Without a stop, a cage cart's door would swing on round its hinge post until it struck the cart's side. Take the post's axis as datum; the post is a 20 mm steel tube. The door's own 20 mm tube circles it at 23 mm between centres and starts 45° to the front of the doorway's line. The door must open at least half a turn, and the part may use the free space straight behind the post. Two work together at different heights. Somebody leaning on the open door with 100 N, 652 mm from the axis, must not bend them. That makes 800 a year, used indoors.

So close to the hinge, a small push becomes a large force. The door's tube meets the stop 18 mm behind the post's axis, so 100 N at 652 mm turns into about 3.6 kN, or 1.8 kN on each of the two.

A plain lug of S235, laser cut and welded upright to the back of the post, takes that. It is 8 mm thick and 30 mm high. The force acts 8 mm from the post's face, where the rounded corners leave 24 mm of the height: 1,800 × 8.25 / 256 mm³ = 58 MPa, a quarter of the steel's yield strength.

The thickness also sets where the door stops. The tube comes to rest with its centre 10 + 4 = 14 mm beside the lug's middle, which is 187.5° from shut, a little past half a turn. The lug is 20 mm wide, so it ends 30 mm from the axis, beyond the point of contact. Its corners are rounded 3 mm, and it is small enough to be tumbled.

The model, in FreeCAD:

```python
"""Door stop. The origin is the lug's middle, 20 mm behind the post's axis; x points away from the post, y up."""

import FreeCAD as App
import Part
from FreeCAD import Vector

DOOR_STOP = (20, 30, 8)


def flat_lug(width, height, thickness):
    box = Part.makeBox(width, height, thickness, Vector(-width / 2, -height / 2, -thickness / 2))
    corners = [e for e in box.Edges if abs(e.CenterOfMass.z) < 1e-6]
    return box.makeFillet(3, corners)


result = flat_lug(*DOOR_STOP)
Part.show(result)
```
